- Keeps five cables in place where a robot's hollow forearm meets its wrist. The forearm side twists by ±180°; the motors' plugs on the wrist side should not feel it.
- Seat: a 92 mm bore in the wrist, with a floor that is open inside 80 mm. The end of the forearm tube, 84 mm inside and 91.9 mm outside, closes it and leaves a gap of 2.4 mm.
- Leads, seen from the forearm and measured from the centre: 5 mm ones at (7.5, −34), (−1.5, −34), (4, 24) and (13, 24); a 4 mm one at (−20, 5).
- The leads already carry plugs when the piece goes on.
- Some grease, no sunlight.
- 300 a year.

The joint itself can do the clamping. A rubber disc 3 mm thick, put into a gap of 2.4 mm, is squeezed by a fifth all round its rim and needs no screws. NBR stands the grease.

With 91.4 mm across, it drops into the bore with 0.3 mm of room on each side. The holes are as large as the leads, which keeps them apart without cutting into their sheaths. How well it resists the twist is to be tested.

Since the plugs cannot pass a 5 mm hole, each hole has a slit 1.5 mm wide out to the rim, and the lead is pushed in sideways. Once the disc lies in its bore, the slits cannot spring open.

It is a flat shape, so a laser cuts it from sheet, and a change of lead needs no new tool.

The model, in CadQuery:

```python
"""Lead holder."""

import math
import cadquery as cq

FORK_EARTH = (-20, 222, 27)
EARTH_D = 4
LUG_L = 18
TUBE_SPIGOT = 92
HOLDER_T = 3
WRIST_LEAD = 5
J5_MOTOR_X = 64
J6_MOTOR_X = -49

# frame, length
WRIST_MOTOR = (60, 110)   # J4 and J5
J6_MOTOR = (40, 100)


def holder_places():
    """Where the power and encoder leads of J5 and J6, and the earth lead, pass the holder: x and z; z runs against the sketch's y."""
    leads = [(x + side * (mouth_z + 18 + 9 * kind), -side * mouth_x)
             for motor, x, side in ((WRIST_MOTOR, J5_MOTOR_X, -1), (J6_MOTOR, J6_MOTOR_X, 1))
             for kind, (mouth_x, _, mouth_z) in enumerate(plug_places(motor))]
    return [*leads, (FORK_EARTH[0], FORK_EARTH[2] - LUG_L - 14)]


def holder_blank(thickness):
    """Each wrist lead is pushed in through a slit"""
    blank = cq.Workplane("XY").circle(TUBE_SPIGOT / 2 - 0.3).extrude(thickness)
    for (x, z), d in zip(holder_places(), [WRIST_LEAD] * 4 + [EARTH_D]):
        hole = cq.Workplane("XY").center(x, -z).circle(d / 2).extrude(thickness)
        slit = cq.Workplane("XY").center(x, -z + math.copysign(22, -z)).rect(1.5, 44).extrude(thickness)
        blank = blank.cut(hole).cut(slit)
    return blank


def plug_places(motor):
    """Where the power and the encoder lead leave a motor."""
    frame, length = motor
    return [(frame / 2 + 4, y, 0.35 * length) for y in (4, -4)]   # rearward


result = holder_blank(HOLDER_T)
```
